Lower half of a cord grip on a motor. A hood screwed down from above presses two cables into it, so that a 40 N pull on either one never reaches the plugs inside. x runs rearward from the hood's mouth, z up from the metal seat.

Given:
- cables 7.0 mm at y = -4 and 5.8 mm at y = +4, both centred at z = 7.0, with soft jackets;
- upper jaws: ribs 1.5 mm thick at x = 4.1 and 9.7, reaching down to the cables' middle;
- seat: two holes of 2.05 mm at x = 6.9, y = ±5, through a 2.3 mm wall;
- room: a grommet fills x = 0 to 3.2, a wire opening begins at x = 11.5, and a gasket leaves a lane 18 wide, which the hood's front screw bosses narrow to 17.1 above it.

Surface to 75 °C. 30,000 a year.

To hold a soft jacket without cutting it, the saddle has two ribs that face the upper jaws at x = 4.1 and 9.7. Each has half-round bites 0.45 mm smaller in radius than the cable. Two narrow bites hold better than one long trough, because the jacket bulges between them. The ribs stop 0.05 mm short of the cables' middle, so the jaws close on the jackets before they meet.

The ribs stand on a plate 7.4 x 16.6 mm and 1.6 thick, which fits the lane and ends short of the wire opening. Two 2 mm pegs, 1.8 long, enter the seat. If they took the whole 40 N, each would see 20 N over 3.1 mm², about 6 MPa.

Glass-filled nylon keeps the bites in shape at 75 °C. With 1° of draft on ribs and plate and no undercut, the part leaves a two-part injection mould straight.

The part in FreeCAD (millimetres):

```python
"""Cable saddle. The lower half of the cord grip. z = 0 is the hood's foot, 0.8 above the metal seat; the saddle stands on the seat at z = -0.8, pegged against a pull."""

import math

import FreeCAD as App
import Part
from FreeCAD import Vector

LEAD_IN = 0.3
HOOD_SEAT = 29.3  # milled flat under the hood; this and CABLE_Y are heights above the motor's axis
STOP_H = 0.8
HOOD_FOOT = HOOD_SEAT + STOP_H
CABLE_SPREAD, CABLE_Y = 4, 36.3
SIGNAL_D, POWER_D = 7, 5.8
CABLES = [(-CABLE_SPREAD, SIGNAL_D), (CABLE_SPREAD, POWER_D)]
CABLE_Z = CABLE_Y - HOOD_FOOT
JAW_X, JAW_T, JAW_GAP, JAW_DRAFT = (4.1, 9.7), 1.5, 0.1, 1
JAW_BITE = 0.45  # into each jacket, all round
JACKET_IN = 13  # from the hood's mouth to the jackets' ends
SADDLE_W, SADDLE_T = 16.6, 1.6
SADDLE_PEG_D = 2
SADDLE_PEG_L = 1.8
SADDLE_PEGS = [(sum(JAW_X) / 2, side * 5) for side in (-1, 1)]


def rectangle(x, z, length, width):
    """A level rectangular wire, centred on (x, 0, z)."""
    a, b = length / 2, width / 2
    return Part.makePolygon([
        Vector(x - a, -b, z),
        Vector(x + a, -b, z),
        Vector(x + a, b, z),
        Vector(x - a, b, z),
        Vector(x - a, -b, z),
    ])


def drafted_block(x, z, length, width, height, taper):
    """A block from the height z, up or down by height, that narrows by taper degrees on each side."""
    inset = 2 * abs(height) * math.tan(math.radians(taper))
    start = rectangle(x, z, length, width)
    end = rectangle(x, z + height, length - inset, width - inset)
    return Part.makeLoft([start, end], True, True)


def jaws(root, width):
    """Two drafted ribs that reach from the height root to the cables' middle, each with a half-round bite for both jackets."""
    way = 1 if root > CABLE_Z else -1
    tip = CABLE_Z + way * JAW_GAP / 2
    ribs = [drafted_block(x, tip, JAW_T, width, root - tip, -JAW_DRAFT) for x in JAW_X]
    for y, diameter in CABLES:
        jacket = Part.makeCylinder(diameter / 2 - JAW_BITE, JACKET_IN, Vector(0, y, CABLE_Z), Vector(1, 0, 0))
        ribs = [rib.cut(jacket) for rib in ribs]
    return ribs


def peg(x, y):
    """A peg down from the saddle's underside, with a lead-in at its end."""
    down = Vector(0, 0, -1)
    radius = SADDLE_PEG_D / 2
    straight = SADDLE_PEG_L - LEAD_IN
    shank = Part.makeCylinder(radius, straight, Vector(x, y, -STOP_H), down)
    end = Part.makeCone(radius, radius - LEAD_IN, LEAD_IN, Vector(x, y, -STOP_H - straight), down)
    return shank.fuse(end)


saddle = drafted_block(sum(JAW_X) / 2, -STOP_H, JAW_X[1] - JAW_X[0] + JAW_T + 0.3, SADDLE_W, SADDLE_T, JAW_DRAFT)
saddle = saddle.multiFuse(jaws(-STOP_H, SADDLE_W - 0.4) + [peg(x, y) for x, y in SADDLE_PEGS])

result = saddle.removeSplitter()
Part.show(result)
```
